This part leads cables from a painting robot's turret into its swinging arm, along the shoulder axis, and closes the air chamber there. Datum is that axis, x forward and z up. It is held only by the turret's pad, with M6 threads at (−254, −67), (−254, −13), (−182, −67) and (−182, −17) and a 46 x 36 mm cable opening at (−218, −46). On the arm's side it carries a fixed sleeve, 100 mm outside and 78 mm inside, with four M4 threads on 89 mm at 45°; the arm's seal and bearing run on it, and the arm's hub turns 3 mm away. Outside comes a cover: a 280 mm disc with a tail to x = −264, from z = −77 to −3, held by five M6 screws on 234 mm, the first at 0°, and by three pad screws. It also needs M6 threads for an earth stud and a cable post. Inside pressure is 0.05 bar; 300 a year.

The sleeve must sit square and central although the support is off to one side, so I want one flat, stiff piece. I mill it from 10 mm 6061-T6 tooling plate, which arrives flat. Its outline follows the cover: the disc with its tail.

A seat 100.08 mm across and 2 mm deep centres the sleeve, and 8 mm of plate remains for its M4 screws to clamp. The 78 mm hole continues the sleeve's bore. The pad's cable opening is repeated in the tail, so the looms turn under the cover from one hole to the other.

The five cover screws use threads through the full 10 mm. All four pad holes are clearance holes. Three pass the long cover screws; the one at (−182, −17) takes a short screw that keeps the plate in place when the cover is off. The earth and post threads lie between the two openings, within reach.

The model, in CadQuery:

```python
"""Shoulder plate, drawn lying flat: Z is the shoulder axis, X points forward and Y up (the brief's z). The face toward the arm is z = 0, and the cover's is z = 10."""

import cadquery as cq

SLIP = 0.08  # on the diameter of pilots in milled seats
CLEARANCE = {3: 3.4, 4: 4.5, 5: 5.5, 6: 6.6, 8: 9, 10: 11, 12: 13.5}
DRUM_R = 140
TAIL, LOW, HIGH = 264, -77, -3
PORT = (-218, -46, 46, 36)
BOLTS = [(-254, -67), (-254, -13), (-182, -67)]
KEEPER = (-182, -17)  # the keeper screw holds the plate while the cover is off
POST = (-84, -52)
DUCT_PLATE = 10
SLEEVE_D = 100
SLEEVE_BORE = 78
SHOULDER_EARTH = (-105, 20)


def keyhole():
    tail = cq.Workplane("XY").box(TAIL, HIGH - LOW, DUCT_PLATE, centered=False).translate((-TAIL, LOW, 0))
    return (
        cq.Workplane("XY")
        .circle(DRUM_R)
        .extrude(DUCT_PLATE)
        .union(tail)
        .faces("<X")
        .edges("|Z")
        .fillet(10)
        .edges("|Z")
        .edges(cq.selectors.BoxSelector((-145, LOW - 1, -1), (-110, HIGH + 1, DUCT_PLATE + 1)))
        .fillet(12)
    )


def port():
    u, v, w, h = PORT
    return cq.Workplane("XY").center(u, v).rect(w, h).extrude(DUCT_PLATE).edges("|Z").fillet(10)


def sleeve_seat(depth=2, lead=0.5):
    """A round milled recess in the face toward the arm."""
    r = (SLEEVE_D + SLIP) / 2
    return (
        cq.Workplane("XZ")
        .polyline([(0, 0), (r + lead, 0), (r, lead), (r, depth), (0, depth)])
        .close()
        .revolve(360, (0, 0, 0), (0, 1, 0))
    )


plate = (
    keyhole()
    .cut(port())
    .cut(sleeve_seat())
    .faces(">Z")
    .workplane(origin=(0, 0, 0))
    .hole(SLEEVE_BORE)
    # M6 threads: duct screws, post and earth
    .polarArray(DRUM_R - 23, 0, 360, 5)
    .hole(6)
    .pushPoints([POST, SHOULDER_EARTH])
    .hole(6)
    # clearance holes: sleeve and pad screws
    .polarArray(89 / 2, 45, 360, 4)
    .hole(CLEARANCE[4])
    .pushPoints([*BOLTS, KEEPER])
    .hole(CLEARANCE[6])
)

result = plate
```
